- Drives the turning neck of a service robot from a gear motor. 200 a year.
- Datum: the gearbox's front face; heights along the shaft.
- Shaft: 8 mm, 20 long, with a flat that leaves 7 mm, from 5 to 20.
- The motor is bolted to a 5 mm deck, so the room for this part starts at 5. The heads of its four M3 screws lie on the deck, on a 28 mm circle: they reach up to 8 and leave a clear circle of 22.5 round the shaft.
- Mating gear: 128 teeth, module 1, 20 degrees, hard-anodised aluminium. Its teeth lie between 13 and 21, and its axis is 80 mm away.
- Torque at the neck: 3 N m, 5 N m at peak, in both directions and with frequent reversals.
- No oil bath; indoors.

An 80 mm centre distance and 128 teeth of module 1 leave 32 teeth for this wheel, a ratio of 4. The neck's 5 N m peak is then 1.25 N m here, or 78 N at the teeth. Over 8 mm of face that bends them at roughly 27 MPa, well within brass, which also runs dry against the hard-anodised gear and cuts easily.

The teeth must start at 13, while the deck ends at 5. I fill that height with a hub, 18 across and 7.5 long, starting at 5.5. It gives room for an M4 set screw below the teeth, 3.8 up the hub, where it meets the shaft's flat.

The blank is turned and reamed to 8, hobbed, then tapped. Each tooth is 0.15 thinner than half the pitch, for play. How well one set screw stands the reversals has to be tested.

CAD program (build123d, mm):

```python
"""Neck pinion. z = 0 is the hub's lower end, 5.5 above the gearbox's front face."""

import math
from build123d import *

UP = (Align.CENTER, Align.CENTER, Align.MIN)
MOTOR_SHAFT = 8  # shaft diameter
MODULE = 1
PINION_TEETH = 32
BACKLASH = 0.15
TOOTH_W = 8
PINION_HUB_D, PINION_HUB_H, PINION_SCREW_Z = 18, 7.5, 3.8


def involute_wheel(teeth):
    """20 degree involute teeth, the first on +X."""
    pitch = MODULE * teeth / 2
    base, root, tip = pitch * math.cos(math.radians(20)), pitch - 1.25 * MODULE, pitch + MODULE
    involute = lambda r: math.tan(angle := math.acos(min(base / r, 1))) - angle
    half = lambda r: (math.pi * MODULE / 2 - BACKLASH) / (2 * pitch) + involute(pitch) - involute(r)
    at = lambda r, k, side: (r * math.cos(turn := 2 * math.pi * k / teeth + side * half(r)), r * math.sin(turn))
    with BuildSketch() as wheel:
        with BuildLine():
            add([edge for k in range(teeth) for edge in (
                Edge.make_three_point_arc(at(root, k, -1), at(pitch, k, -1), at(tip, k, -1)), Edge.make_line(at(tip, k, -1), at(tip, k, 1)),
                Edge.make_three_point_arc(at(tip, k, 1), at(pitch, k, 1), at(root, k, 1)), Edge.make_line(at(root, k, 1), at(root, k + 1, -1)))])
        make_face()
    return wheel.sketch


with BuildPart() as pinion:
    Cylinder(PINION_HUB_D / 2, PINION_HUB_H, align=UP)
    with BuildSketch(Plane.XY.offset(PINION_HUB_H)):
        add(involute_wheel(PINION_TEETH))
    extrude(amount=TOOTH_W)
    Hole(MOTOR_SHAFT / 2)
    chamfer(pinion.edges().group_by(Axis.Z)[0].sort_by(SortBy.RADIUS)[0], 0.3)
    with Locations(Location((PINION_HUB_D / 2, 0, PINION_SCREW_Z), (0, 90, 0))):
        Hole(4 / 2, PINION_HUB_D / 2)  # M4 set screw, on the shaft's flat

result = pinion.part
```
